On the piston of a 32 mm air cylinder, a ring magnet of 22 × 31 × 5 mm works switches outside the tube and must be kept on its 21.7 mm spigot, which is 5.3 mm long. The part that keeps it sits on the rod's 8 mm stem, between the spigot's end and a 12 mm rod shoulder, which a lead-in cone narrows to 11.15 mm at its face, clamped by a nut with about 3.7 kN. At the end of each advance it strikes a rubber ring, 17 mm inside and 22 mm outside; when the return starts, air at 4 bar arrives outside that ring and must also get inside it. The drive is built 300 times a year.

A plain disc does the job. It must not be magnetic, or it would draw the field away from the switches, so I turn it from 6061-T6 bar and part it off. The nut's 3.7 kN bears on about 34 mm² at the rod shoulder, or 109 MPa, which the alloy stands.

The disc is 31.4 mm across, so it covers the magnet and still clears the cylinder by 0.3 mm all round. It is 3 mm thick, with an 8.03 mm bore on the stem.

Pressed flat against the rubber ring, a solid face would shut the air out of the ring's bore and weaken the start of the return. Two 6 mm holes at 9.5 mm from the axis prevent that. Each reaches from 6.5 to 12.5 mm radius, past both edges of the ring, so air passes underneath it.

The part in FreeCAD (millimetres):

```python
"""Magnet disc."""

import FreeCAD as App
import Part
from FreeCAD import Vector

EDGE = 0.5  # edge break and lead-in
STEM_BORE = 8.03
PISTON_D = 31.4
DISC_T = 3
DISC_HOLE_D, DISC_HOLES = 6, [(side * 9.5, 0) for side in (1, -1)]

disc = Part.makeCylinder(PISTON_D / 2, DISC_T).cut(Part.makeCylinder(STEM_BORE / 2, DISC_T))
disc = disc.makeChamfer(EDGE, [e for e in disc.Edges if isinstance(e.Curve, Part.Circle)])
disc = disc.cut([Part.makeCylinder(DISC_HOLE_D / 2, DISC_T, Vector(x, y, 0)) for x, y in DISC_HOLES])

result = disc
Part.show(result)
```
